The tyre for a small indoor robot's driven wheel has to grip smooth school floors and a 10 degree ramp, and stay on without glue.

- Rim: 52 mm diameter, 8 mm wide. In its middle is a rib 55.9 mm in diameter and 5 mm wide, with 0.6 mm edge radii.
- Floor: 30 mm below the axle; up to 1.5 mm more on the diameter is acceptable.
- Load: up to 1.7 N per wheel. A friction coefficient of about 0.45 is needed on the ramp.
- Fitting: by hand, from the outer side.

Plan for 40,000 a year.

Silicone suits smooth floors and stretches far enough to go on by hand.

The section follows the rim: a groove 5 mm wide for the rib, with a lip on each side that drops nearly 2 mm behind it, so the tyre can't walk off sideways. All inner diameters are moulded 1.2 mm under the rim's, 54.7 and 50.8 mm. That 2 % stretch does the gripping in place of glue. It also swells the 60 mm outside to about 61 mm, within the allowance.

The tread is 180 fine ribs, 0.3 mm high, over 6.4 mm of the width. Whether they reach 0.45 on a dusty floor has to be tested.

The groove is an undercut, so the tyre is compression moulded round a loose core ring. Ring and tyre are lifted out together, and the lips then stretch 8 % to come off. Fitting asks for 10 %: 50.8 mm over 55.9 mm.

The model, in CadQuery:

```python
"""Tyre. Its bore is 2 % under the rim's size, so that it grips."""

from math import cos, radians, sin
import cadquery as cq

TYRE_D, TYRE_WIDTH, TYRE_SHOULDER, TYRE_STRETCH = 60, 8, 0.7, 1.2
TREAD_COUNT, TREAD_WIDTH, TREAD_DEPTH = 180, 6.4, 0.3
RIM_D = 52
RIM_RIB_D = 55.9
RIM_RIB_WIDTH = 5
RIM_RIB_EDGE = 0.6


def polar(radius, angle):
    return radius * cos(radians(angle)), radius * sin(radians(angle))


# Drawn as moulded; stretched on the rim it is about 1 mm larger
bead, groove = (RIM_D - TYRE_STRETCH) / 2, (RIM_RIB_D - TYRE_STRETCH) / 2
side = [(TYRE_D / 2 - TREAD_DEPTH - 0.05, TYRE_WIDTH / 2), (bead, TYRE_WIDTH / 2), (bead, RIM_RIB_WIDTH / 2), (groove, RIM_RIB_WIDTH / 2)]
tyre = (
    cq.Workplane("XZ")
    .polyline(side + [(r, -z) for r, z in side[::-1]])
    .close()
    .revolve(360, (0, 0), (0, 1))
    .edges(cq.selectors.RadiusNthSelector(1))
    .fillet(RIM_RIB_EDGE)
    .edges(cq.selectors.RadiusNthSelector(-1))
    .fillet(TYRE_SHOULDER)
    .faces("<Z or >Z")
    .edges(cq.selectors.RadiusNthSelector(0))
    .fillet(0.4)
)

rib = ((TREAD_DEPTH, -0.35), (0, -0.25), (0, 0.25), (TREAD_DEPTH, 0.35))
tread = (
    cq.Workplane("XY", origin=(0, 0, -TREAD_WIDTH / 2))
    .polyline([polar(TYRE_D / 2 - below, (k + part) * 360 / TREAD_COUNT) for k in range(TREAD_COUNT) for below, part in rib])
    .close()
    .circle((TYRE_D + RIM_RIB_D) / 4)
    .extrude(TREAD_WIDTH)
)

result = tyre.union(tread)
```
